Two of these hold the drive axle of a rail-borne machine, so 800 are needed a year. All positions are from the axle's centre. Each plate stands crosswise inside a folded sheet channel that opens downward: its top's underside is 30.5 mm up, its rear flange's inner face 73 mm behind. Its front flange is 2 mm thick, has its inner face 63 mm ahead and ends 4.5 mm above the axle; its bends have a 2 mm inside radius. A frame tube's upright face lies 65 mm ahead and reaches 7.5 mm below the axle. A two-bolt flange bearing is bolted on with M10 at 45 mm to each side, level with the axle. The 20 mm axle must go in from below with bearings and sprocket already on it. The bearing pushes up with at most 1200 N. Nothing may hang lower than 42 mm.

The axle arrives complete, so a closed hole is out. A 24 mm slot runs from the axle's centre down through the lower edge and passes the 20 mm shaft; the bearing unit then bolts across it through two 11 mm holes.

I cut the plate from 6 mm S235, which welds to channel and frame. Each bolt takes half of 1200 N, which is 600 / (10 x 6) = 10 MPa on the hole's edge, and 27.5 mm of metal stays between slot and hole.

The outline follows the channel. The upper corners are cut off by 3 mm to clear its bends. A step 3.5 mm above the axle lets the plate pass 1 mm under the front flange and reach the frame tube, so it is welded to the tube as well as to the thin sheet. It ends 32.5 mm below the axle with 10 mm corner radii. A flat laser-cut piece needs no bending.

The part in build123d (millimetres):

```python
"""Bearing plate. Its origin is on the axle. The slot lets the whole axle go in from below."""

from build123d import *

CLEAR = {3: 3.4, 4: 4.5, 4.2: 4.6, 5: 5.5, 6: 6.6, 8: 9, 10: 11}
FRAME_W = 880
FRAME_TOP = 95
PLATE_T = 6
COVER_W = 140
COVER_T = 2
COVER_FRONT = 28
COVER_Y = FRAME_W / 2
WHEEL_D = 125
AXLE_Y = 505
AXLE_Z = WHEEL_D / 2
UNIT_BOLTS = 90
BEARING_PLATE_LOW, AXLE_SLOT = 30, 24
CUT = Mode.SUBTRACT


def outline(points):
    """A closed figure; a third number rounds that corner."""
    with BuildSketch() as figure:
        with BuildLine():
            Polyline(*(p[:2] for p in points), close=True)
        make_face()
        for p in points:
            if len(p) > 2:
                fillet(figure.vertices().sort_by_distance((*p[:2], 0))[0], p[2])
    return figure.sketch


front, back = COVER_Y - AXLE_Y, COVER_Y + COVER_W - COVER_T - AXLE_Y
top, step, low = (z - AXLE_Z for z in (FRAME_TOP - COVER_T, FRAME_TOP - COVER_FRONT - 1, BEARING_PLATE_LOW))
nip = COVER_T + 1
with BuildPart() as part:
    with BuildSketch():
        add(outline([(front, low, 10), (back, low, 10), (back, top - nip), (back - nip, top), (front + COVER_T + nip, top), (front + COVER_T, top - nip), (front + COVER_T, step), (front, step)]))
        with Locations((0, low)):
            SlotCenterToCenter(-2 * low, AXLE_SLOT, rotation=90, mode=CUT)
        with GridLocations(UNIT_BOLTS, 0, 2, 1):
            Circle(CLEAR[10] / 2, mode=CUT)
    extrude(amount=PLATE_T)

result = part.part
```
